Short insulators hold the low-voltage copper bars of a transformer. Three brace a phase bar against a star bar, and two hold the neutral bar on steel posts. One design serves all five places.

- Datum: the end face on the post or star bar. The opposite face is 50 mm away and parallel.
- The bars are 80 mm wide and the posts 40. M10 bolts enter both ends on the axis.
- Each end contains a threaded brass bush, 20 mm in diameter and 22 long, flush with the face.
- At the posts, a steel clamp passes 21 mm below the axis and covers the first 8 mm from the datum.
- 3 kV AC test voltage between the ends.
- A short circuit pulls the bars apart with about 200 N.
- A fitter must be able to hold the part while tightening the bolts.
- Indoors, above warm coils.
- 3,000 a year.

The part has to insulate, and to hold two metal bushes against the bolts' torque and the bars' pull. Filled epoxy, gelled under pressure round the bushes, does both, and 3,000 a year pay for the mould.

The bushes leave 6 mm of solid resin between them, so the 3 kV test puts 0.5 kV/mm on it. Over the surface the path is more than 50 mm.

In the middle is an eight-sided collar, 20 mm high and 46 across flats, which a spanner holds while the bolts are tightened. The mould parts through two opposite corners, so all its flats have draft.

At that size the part would hit the clamp below the posts. The ends are therefore round necks, 15 mm long and 40 mm in diameter at the face, which pass above it and fit the 40 mm post. They widen by 5° toward the collar.

Round a bush 942 mm² of resin remain, so 200 N gives only 0.2 MPa.

The part in CadQuery (millimetres):

```python
"""LV insulator. Braces two bars, or holds the neutral off its post; a spanner holds the collar while the bolts are tightened."""

from math import radians, tan
import cadquery as cq

INSERT_L = 30
INSERT_R = 1
WAIST_FROM = 22
WAIST_W = 4
WAIST_DEPTH = 1.5
TERMINAL_THREAD, TAP_THREAD = 10, 8
INSERT_D = {TAP_THREAD: 16, TERMINAL_THREAD: 20}
STANDOFF_D = 50
STANDOFF_H = 50
STANDOFF_END_D = 40
STANDOFF_COLLAR_H = 20
STANDOFF_DRAFT = 5
STANDOFF_BOLT = 10
STANDOFF_INSERT = (STANDOFF_BOLT, 22, INSERT_R, 14)  # thread, length, end radius, start of the waist


def ring(bore, outside, height):
    return cq.Workplane("XY").circle(outside / 2).circle(bore / 2).extrude(height)


def insert_blank(thread, length=INSERT_L, end_radius=INSERT_R, waist=WAIST_FROM):
    """The contact face is z = 0. The resin grips the knurled barrel against turning and the waist against pull; the rounded end eases the field."""
    d = INSERT_D[thread]
    return (
        cq.Workplane("XY", origin=(0, 0, -length))
        .circle(d / 2)
        .extrude(length)
        .faces("<Z")
        .edges()
        .fillet(end_radius)
        .cut(ring(d - 2 * WAIST_DEPTH, d + 1, WAIST_W).translate((0, 0, -waist - WAIST_W)))
    )


neck = (STANDOFF_H - STANDOFF_COLLAR_H) / 2

# The upper half, then its mirror image below
result = (
    cq.Workplane("XY", origin=(0, 0, STANDOFF_H / 2))
    .polygon(8, STANDOFF_D)
    .extrude(STANDOFF_COLLAR_H / 2)
    .faces(">Z")
    .workplane()
    .circle(STANDOFF_END_D / 2 + neck * tan(radians(STANDOFF_DRAFT)))
    .extrude(neck, taper=STANDOFF_DRAFT)
    .cut(insert_blank(*STANDOFF_INSERT).translate((0, 0, STANDOFF_H)))
    .mirror("XY", (0, 0, STANDOFF_H / 2), union=True)
)
```
